An air actuator's cylinder needs a cover at its right end that also backs up the return springs. Distances in mm from the cylinder's end face and axis, seen from outside.
- Cylinder: 105 bore, 115 outside. The housing's profile also has a rectangle 102 wide and 114 high, whose corners take the screws; a top rail 45 wide, up to 69.5; a foot 96 wide, down to 64; and a side pad for the solenoid valve, out to 63 on the left, from 11 to 55 below the axis.
- Four M8 × 30 socket screws, 41 to each side and 48 above and below; threads 19 deep.
- Five spring cartridges, 32 across, on a 58.5 circle, the first at the top. Their ends stand 35 outside the face. Each pushes with up to 515 N and must not wander sideways.
- The spring room breathes through a 4 mm gallery that opens in the end face, 44 left and 37 below the axis. Room and gallery must be sealed from outside together.
- Hosed down, in dusty plant rooms.
- Quantity: 3,000 a year.

Five spring seats, an air passage and a domed cover in one piece suit die casting, here in A380 aluminium with 1.5 degrees of draft on the outside. Only the joint face and its seal groove are machined.

The dome stands 40 high with a floor 5 thick in the middle, so the springs seat at 35. Its outside is crowned, which thins the floor to 4 on the springs' axes and 2.7 at its edge. They push with 5 × 515 = 2.6 kN, or 644 N on each screw. Pockets 32.5 across and 13 deep hold the cartridges in place. They open toward the rim, where there is no room for a wall.

A slot 4.5 wide and 7 deep joins the spring room to the gallery. One O-ring then goes round both. Its groove, 2.5 wide and 1.55 deep, runs on the 5 wide land round the bore and bulges out round the gallery; a 2 mm cord is squeezed by 22%.

The flange is 13 thick at the screws, which leaves them 17 of thread. Thick places are cored from behind to keep the walls even.

The part in CadQuery (millimetres):

```python
"""Right end cap."""

from math import atan2, cos, degrees, hypot, radians, sin, sqrt, tan
import cadquery as cq

BARREL_R = 57.5
SIDE, SHOULDER, TOP, TOP_W, BOTTOM, BOTTOM_W = 51, 57, 69.5, 45, 64, 96
NAMUR_FACE = 63
NAMUR_TOP = -11
NAMUR_BOTTOM = -55
CAP_SCREWS = [(y, z) for y in (-41, 41) for z in (-48, 48)]
GALLERY = (-44, -37)
CAP_FLANGE, CAP_TAB, DOME_FOOT_R, DOME_R, DOME_EDGE, CAP_H = 13, 9, 54, 47.5, 37.5, 40
CAP_SEAL_R = 54.8
GROOVE_W = 2.5
GROOVE_DEPTH = 1.55
CAP_FLOOR = 35
SPRINGS = 5
SPRING_CIRCLE = 58.5
POCKET_D = 32.5
POCKET_H = 13


def polar(r, angle):
    return r * cos(radians(angle)), r * sin(radians(angle))


def rounded(wire, corners):
    """The wire with fillets at corners (u, v, radius)."""
    for u, v, r in corners:
        corner = min(wire.Vertices(), key=lambda p: hypot(p.X - u, p.Y - v))
        wire = wire.fillet2D(r, [corner])
    return wire


def figure(points):
    """A wire through corners (u, v) or (u, v, radius)."""
    wire = cq.Wire.makePolygon([cq.Vector(p[0], p[1], 0) for p in points], close=True)
    return rounded(wire, [p for p in points if len(p) == 3])


def turned(wire):
    """A half section (r, z) revolved about z."""
    section = wire.rotate(cq.Vector(0, 0, 0), cq.Vector(1, 0, 0), 90)
    return cq.Workplane("XZ").add(section).toPending().revolve()


def rod(d, z0, z1, at=((0, 0),), draft=0):
    """Round bosses from z0 to z1, narrowing by the draft."""
    h = abs(z1 - z0)
    cone = cq.Solid.makeCone(
        d / 2,
        d / 2 - h * tan(radians(draft)),
        h,
        cq.Vector(0, 0, z0),
        cq.Vector(0, 0, 1 if z1 > z0 else -1),
    )
    return cq.Workplane("XY").pushPoints(at).eachpoint(lambda loc: cone.moved(loc))


def barrel_section():
    return (
        cq.Sketch()
        .rect(2 * SIDE, 2 * SHOULDER)
        .vertices()
        .fillet(2.5)
        .reset()
        .circle(BARREL_R)
        .clean()
    )


def barrel_ribs():
    """The top rail, the foot and the solenoid pad."""
    rail, foot = TOP_W / 2, BOTTOM_W / 2
    return [
        figure([(-rail - 2, 52), (rail + 2, 52), (rail + 2, SHOULDER + 4, 1.5), (rail, SHOULDER + 5.5, 1.5), (rail, TOP, 2.5), (-rail, TOP, 2.5), (-rail, SHOULDER + 5.5, 1.5), (-rail - 2, SHOULDER + 4, 1.5)]),
        figure([(-foot, -BOTTOM, 1), (foot, -BOTTOM, 1), (foot, -50), (-foot, -50)]),
        figure([(-NAMUR_FACE, NAMUR_BOTTOM, 1.5), (-45, NAMUR_BOTTOM), (-45, NAMUR_TOP + 2), (3.5 - NAMUR_FACE, NAMUR_TOP + 2, 1), (2.5 - NAMUR_FACE, NAMUR_TOP, 1), (-NAMUR_FACE, NAMUR_TOP, 1)]),
    ]


def spur(width):
    """A slot from inside the bore out round the gallery."""
    y, z = GALLERY
    return (
        cq.Workplane("XY")
        .center(0.85 * y, 0.85 * z)
        .slot2D(0.3 * hypot(y, z) + width, width, degrees(atan2(z, y)))
    )


def cap_seal_line(outward=0):
    """The end cap's O-ring goes round the bore and the gallery."""
    # x runs from the bore to the gallery; (u, v) is the centre of the R4 blend
    reach = hypot(*GALLERY)
    bore, port = CAP_SEAL_R + 4, 4.5 + 4
    u = (reach**2 + bore**2 - port**2) / (2 * reach)
    v = sqrt(bore**2 - u**2)
    a = (CAP_SEAL_R + outward) / bore
    b = (4.5 + outward) / port
    px, py = a * u, a * v
    qx, qy = reach + b * (u - reach), b * v
    plane = cq.Plane(origin=(0, 0, 0), xDir=(*GALLERY, 0), normal=(0, 0, 1))
    return (
        cq.Workplane(plane)
        .moveTo(px, py)
        .threePointArc((-CAP_SEAL_R - outward, 0), (px, -py))
        .tangentArcPoint((qx, -qy), relative=False)
        .tangentArcPoint((qx, qy), relative=False)
        .tangentArcPoint((px, py), relative=False)
        .close()
    )


SPRING_SPOTS = [polar(SPRING_CIRCLE / 2, 90 + 360 * k / SPRINGS) for k in range(SPRINGS)]


def spring_cups(floor, top):
    """Pockets for the springs, open toward the rim."""
    cups = rod(75, floor, top, draft=1.5)
    for d, places in ((POCKET_D, SPRING_SPOTS), (22, [(0, 0)]), (8.5, [(-1.3 * y, -1.3 * z) for y, z in SPRING_SPOTS])):
        cups = cups.cut(rod(d, floor, top, places, draft=-1.5))
    return cups


CAP_CORES = [(-46.3, 37.5), (46.3, 37.5), (46.3, -37.5), (-29.5, 52.2), (29.5, 52.2), (-29.5, -52.2), (29.5, -52.2)]
TAB_CORES = [[(-24.5, 52), (-10, 57), (10, 57), (24.5, 52), (19.5, 60), (19.5, 66.5), (-19.5, 66.5), (-19.5, 60)],
             [(-44, -61.5), (44, -61.5), (44, -57), (28, -57), (23, -52.5), (10, -57), (-10, -57), (-23, -52.5), (-28, -57), (-44, -57)],
             [(-60.5, -52), (-49, -52), (-49, -44), (-55.3, -42), (-55.3, -30), (-50, -28), (-56, -13), (-60.5, -13)]]


def tab_core(corners):
    """A core under a tab, widening toward the joint face."""
    h = CAP_TAB - 3.5
    end = figure([(*corner, 1) for corner in corners])
    mouth = end.offset2D(h * tan(radians(3)))[0]
    return cq.Workplane(obj=cq.Solid.makeLoft([end.moved(cq.Location(cq.Vector(0, 0, h))), mouth], True))


def dome():
    rise = CAP_H - DOME_EDGE
    crown = (DOME_R**2 + rise**2) / (2 * rise)
    u, v = polar(crown, 87)
    section = (
        cq.Workplane("XY")
        .moveTo(0, CAP_H)
        .threePointArc((u, CAP_H - crown + v), (DOME_R, DOME_EDGE))
        .lineTo(DOME_FOOT_R, CAP_FLANGE)
        .lineTo(DOME_FOOT_R + 1.9, CAP_FLANGE)
        .lineTo(DOME_FOOT_R + 1.9, CAP_TAB)
        .lineTo(0, CAP_TAB)
        .close()
        .val()
    )
    return turned(rounded(section, [(DOME_R, DOME_EDGE, 2.5), (DOME_FOOT_R, CAP_FLANGE, 2)]))


def make_end_cap():
    """The right one, drawn with its axis along z and then laid along x."""
    cap = (
        cq.Workplane("XY")
        .placeSketch(barrel_section())
        .extrude(CAP_FLANGE, taper=1.5)
        .faces(">Z")
        .edges()
        .fillet(1)
    )
    for rib in barrel_ribs():
        cap = cap.union(cq.Workplane("XY").add(rib).toPending().extrude(CAP_TAB, taper=1.5))
    cap = cap.union(dome())
    cap = cap.cut(turned(figure([(0, 0), (52.3, 0), (51.3, CAP_FLANGE - 3, 5), (45.7, CAP_FLOOR, 1.2), (0, CAP_FLOOR)])))
    cap = cap.union(spring_cups(CAP_FLOOR, CAP_FLOOR - POCKET_H))
    cap = cap.cut(spur(4.5).extrude(7, taper=3))
    cap = cap.cut(rod(9.6, CAP_FLANGE, 0, CAP_SCREWS, draft=1.5))
    cap = cap.cut(rod(4.6, CAP_FLANGE - 3.5, 0, CAP_CORES, draft=-2))
    for core in TAB_CORES:
        cap = cap.cut(tab_core(core))
    groove = cap_seal_line(GROOVE_W / 2).extrude(GROOVE_DEPTH).cut(cap_seal_line(-GROOVE_W / 2).extrude(GROOVE_DEPTH))
    cap = cap.cut(groove)
    # x, y, z become y, z, x
    return cap.rotate((0, 0, 0), (1, 1, 1), 120)


result = make_end_cap()
```
